Hot water at 10 bar and 110 °C presses on the 0.5 mm flange of a drawn steel can, and this part must back the flange and pass 6,500 N to an aluminium motor housing. Taking the back of the flange as zero and rearward as positive, the can is flat outside radius 40 mm, then slopes back 4.5 mm to a tube of 46.0 mm outside diameter that has to be centred; the housing offers a 96 mm recess 3 mm deep, with a 92 mm bore behind it and three drain slots about 6 mm wide across the ledge between them. A plastic cap of radius 42.7 mm over the motor's coils starts at 9.9 mm, the stator starts at 26.5 mm, and the yearly need is 100,000.

The thin sheet needs support over its whole face, so the ring's front copies the can: flat at the rim, then a matching cone.

The load leaves through a 3 mm rim on the housing's ledge. The contact runs from radius 46.0 to 47.85 mm, about 500 mm² without the drain slots, so the pressure there is 6,500 / 500 = 13 N/mm². Behind the rim a 92.06 mm pilot presses into the 92 mm bore. Ring and housing are both aluminium, so heat does not loosen it. The 46.06 mm bore centres the can's tube.

The web is about 5 mm thick. A skirt reaches back to 15.5 mm, outside the coil cap, and stiffens the ring against dishing. The web's strength remains to be proved at pressure.

A380 is die-cast with draft along the axis. Front face, rim, pilot and bore are then turned in one chucking, so they run true to each other.

The model, in build123d:

```python
"""Support ring. Backs the thin flange of the can, centres its mouth, and takes the water's pressure to the motor housing.

z runs rearward from the front of the can's flange, so the flange's back, the brief's zero, is at z = 0.5.
"""

from build123d import *

RIM_D, RIM_T = 96, 3  # seat of the ring that backs the can's flange
STATOR_D = 92
CAN_T = 0.5
CAN_BORE = 45
CAN_FLAT = 40
CAN_CONE = 4.5
SUPPORT_BORE, SUPPORT_BACK, SUPPORT_SKIRT, PILOT_L = CAN_BORE + 2 * CAN_T + 0.06, 8.5, 16, 4
GRIP = 0.03


def outline(points):
    """A polygon; a third number rounds that corner."""
    with BuildSketch() as sketch:
        Polygon(*[p[:2] for p in points], align=None)
        for x, y, radius in (p for p in points if len(p) == 3):
            fillet(sketch.vertices().sort_by_distance((x, y, 0))[0], radius)
    return sketch.sketch


def turned(points):
    """An outline of (r, z), revolved about z."""
    with BuildPart() as part:
        with BuildSketch(Plane.XZ):
            add(outline(points))
        revolve(axis=Axis.Z)
    return part.part


SUPPORT_RIM, SUPPORT_PILOT = RIM_D - 0.3, STATOR_D + 2 * GRIP


def support_casting():
    stock, slope, body = 0.4, CAN_CONE / (CAN_FLAT - CAN_BORE / 2), STATOR_D / 2
    bore, rim, flat, ledge = SUPPORT_BORE / 2 - stock, SUPPORT_RIM / 2 + stock, CAN_FLAT + 0.1, CAN_T + RIM_T
    return turned([(bore + 0.1, CAN_T + (flat - bore - 0.1) * slope, 3), (flat + stock / slope, CAN_T - stock), (rim, CAN_T - stock), (rim - 0.1, ledge + stock), (body + stock, ledge + stock),
                   (body + stock - 0.1, ledge + PILOT_L - 1.3), (body - 0.2, ledge + PILOT_L), (body - 0.4, SUPPORT_SKIRT, 0.5), (body - 3, SUPPORT_SKIRT, 0.5), (body - 3.5, 6, 2),
                   (CAN_FLAT - 1.5, 6, 3), (bore + 6, SUPPORT_BACK, 3), (bore - 0.05, SUPPORT_BACK)])


rim, ledge = SUPPORT_RIM / 2, CAN_T + RIM_T
with BuildPart() as support:
    add(support_casting())
    add(turned([(SUPPORT_BORE / 2, CAN_T), (rim, CAN_T), (rim, ledge), (SUPPORT_PILOT / 2, ledge), (SUPPORT_PILOT / 2, SUPPORT_SKIRT + 1), (SUPPORT_BORE / 2, SUPPORT_SKIRT + 1)]), mode=Mode.INTERSECT)

result = support.part
```
